Design the last gear of a robot vacuum's wheel drive, of which 120,000 are needed a year. It turns a 5 mm steel axle at 73 rpm, with 0.08 N m in normal running and 0.25 N m at peak. The driving pinion is acetal, has 16 teeth of module 0.5 shifted out by 0.3 module, and lies 16 mm from the axle; the ratio must be 3:1. Along the axle, counted from the face of the inner bush, the pinion's teeth run from 0.1 to 5.3 mm and the outer bush begins at 5.4 mm. The axle has a 5.00 mm knurl from 0.4 to 5.0 mm. The inner bush's seat is 11 mm across and ends 0.2 mm below that face. The greased case leaves a radius of 12.9 mm.

A 3:1 ratio on 16 teeth gives 48 teeth, and the wheel is shifted in by 0.3 module to keep the 16 mm centres. I mould it in PA6, as it runs against an acetal pinion. At peak the teeth carry 250 / 12 = 21 N. On the 4.2 mm face that is about 25 MPa with a form factor of 0.4.

The gear is 5.0 mm long in a space of 5.4 mm, so it also locates the axle between its bushes. Its 4.92 mm bore is pressed onto the knurl, which must hold 250 / 2.5 = 100 N at its surface.

A 2.2 mm deep recess leaves an even section: a rim of 1.8 mm, a web of 2.0 to 2.4 mm and a hub of 2.0 mm. On the other face a 17 mm land reaches out past the bush's seat. The gate sits there, where its vestige touches nothing.

CAD program (CadQuery, mm):

```python
"""Output gear. Its origin is on the axle, on the land's face, 0.2 mm out from the face of the inner bush; z points to the outer bush."""

from math import acos, cos, degrees, pi, radians, sin, tan
import cadquery as cq

DRAFT = 0.6  # degrees, on the land and the hub's raised end; teeth, recess and bore have none
MODULE = 0.5
SHIFT = 0.3
BACKLASH = 0.07
OUTPUT_TEETH = 48
OUTPUT_LAND = 17  # the output gear's inner face reaches out past its bush, and takes the gate there
AXLE_D = 5


def step(point, distance, angle):
    """The point at that distance and angle from another."""
    return point[0] + distance * cos(radians(angle)), point[1] + distance * sin(radians(angle))


def lean(height):
    """What a drafted wall gives way over that height."""
    return abs(height) * tan(radians(DRAFT))


def gear_outline(teeth, z=0):
    """Involute teeth of 20 degrees, one on the x axis; wheels are shifted in."""
    shift, pressure = -SHIFT, radians(20)
    pitch = MODULE * teeth / 2
    base, tip, root = pitch * cos(pressure), pitch + MODULE * (1 + shift), pitch - MODULE * (1.25 - shift)
    thickness = MODULE * (pi / 2 + 2 * shift * tan(pressure)) - BACKLASH

    def flank(k, hand, r):
        roll = acos(min(base / r, 1))
        half = thickness / (2 * pitch) + tan(pressure) - pressure - tan(roll) + roll
        return step((0, 0), r, 360 * k / teeth + hand * degrees(half))

    middle = (max(root, base) + tip) / 2 - 0.1
    outline = cq.Workplane("XY", origin=(0, 0, z)).moveTo(*flank(0, -1, root))
    for k in range(teeth):
        if k:
            outline = outline.lineTo(*flank(k, -1, root))
        outline = (
            outline.threePointArc(flank(k, -1, middle), flank(k, -1, tip))
            .lineTo(*flank(k, 1, tip))
            .threePointArc(flank(k, 1, middle), flank(k, 1, root))
        )
    return outline.close()


land = cq.Solid.makeCone(OUTPUT_LAND / 2, OUTPUT_LAND / 2 + lean(0.4), 0.4)
hub_end = cq.Solid.makeCone(9 / 2 + lean(0.4), 9 / 2, 0.4, pnt=cq.Vector(0, 0, 4.6))
recess = cq.Workplane("XY", origin=(0, 0, 2.4)).circle(9.4).circle(4.5).extrude(2.2)

# the bore, with a lead-in at the hub's raised end
bore_r, lead = (AXLE_D - 0.08) / 2, 0.3
bore = (
    cq.Workplane("XZ")
    .polyline([(0, 5), (bore_r + lead, 5), (bore_r, 5 - lead), (bore_r, 0), (0, 0)])
    .close()
    .revolve(360, (0, 0, 0), (0, 1, 0))
)

gear = (
    gear_outline(OUTPUT_TEETH, 0.4)
    .extrude(4.2)
    .union(cq.Workplane(obj=land))
    .union(cq.Workplane(obj=hub_end))
    .cut(recess)
    .cut(bore)
)

result = gear
```
